- Carries a striker that presses a limit switch just before a crawler ends its 90° swing under a link.
- Measures: x outward and y forward from the swivel axis; depth from the link's top face.
- Link: flat front face at y 21, down to 5.5 deep and out to x 7, with M2 threads at x −3 and x 3.7, both 3 deep.
- Striker: brass, 5 mm across, 4 mm long, with a 2.2 mm bore for an M2 screw. Its centre belongs at x 2, 13.2 deep.
- The switch's 3 mm button passes at y 25.5, moving along x. The switch's top passes 17.5 deep; stay above it.
- The switching angle must be adjustable by at least 1° each way.
- Load: a few newtons. Wet surroundings.
- 4 a year.

The striker has to hang below the link's face and be set sideways, so a flat plate screwed to that face is enough. I laser it from 2 mm stainless 304, which needs no tool and stands the wet.

Its two screw holes are slots, 2.4 mm wide and 3.6 mm long along x. They give 0.6 mm each way; at 25.5 mm from the axis that is 1.3°, more than the 1° asked.

The plate puts the striker between y 23 and 27, which covers the button's 24 to 27. The striker's screw goes into an M2 thread in the plate, five turns in 2 mm, so no nut is needed behind.

The top is 13.3 mm wide to hold both slots. Below, it narrows to an arm, 9.6 mm wide at the striker's thread and 7.5 mm at its end. The arm ends 16.7 mm deep, 0.8 mm above the passing switch.

The model, in CadQuery:

```python
"""Striker plate.

The swivel axis stands at x = 110, y = 0. Here y runs aft, so the brief's y 21 is -21; z runs up, with the link's top face at 80.
"""

import cadquery as cq

CLEARANCE = {1.6: 1.8, 2: 2.4, 2.5: 2.9, 3: 3.4, 4: 4.5}  # ISO 273
PLATE_TOP = 80
LINK_FRONT = -21
STRIP = 2
STRIKER_Z = 66.8
STRIKER_X, STRIKER_SCREWS = 112, [(107, 77), (113.7, 77)]
STRIKER_SET = 0.6  # slots under the screws' heads let a striker be set so far each way

x0, x1, low = STRIKER_SCREWS[0][0] - 3.3, STRIKER_SCREWS[1][0] + 3.3, STRIKER_Z - 3.5

plate = (
    cq.Workplane("XZ", origin=(0, LINK_FRONT, 0))
    .polyline([
        (x0, PLATE_TOP), (x0, PLATE_TOP - 7), (STRIKER_X - 2.5, low), (x1, low), (x1, PLATE_TOP),
    ])
    .close()
    .extrude(STRIP)
    .edges("|Y and >Z").fillet(0.5)
    .edges("|Y and <Z").fillet(2)
    .edges(cq.selectors.NearestToPointSelector((x0, LINK_FRONT - STRIP / 2, PLATE_TOP - 7))).fillet(1)
)

# For M2 screws through a strip, along x.
plate = (
    plate.cut(
        cq.Workplane("XZ", origin=(0, LINK_FRONT, 0))
        .pushPoints(STRIKER_SCREWS)
        .slot2D(2 * STRIKER_SET + CLEARANCE[2], CLEARANCE[2])
        .extrude(STRIP)
    )
    .cut(
        cq.Workplane("XZ", origin=(0, LINK_FRONT, 0))
        .center(STRIKER_X, STRIKER_Z)
        .circle(2 / 2)
        .extrude(STRIP)
    )
)

result = plate
```
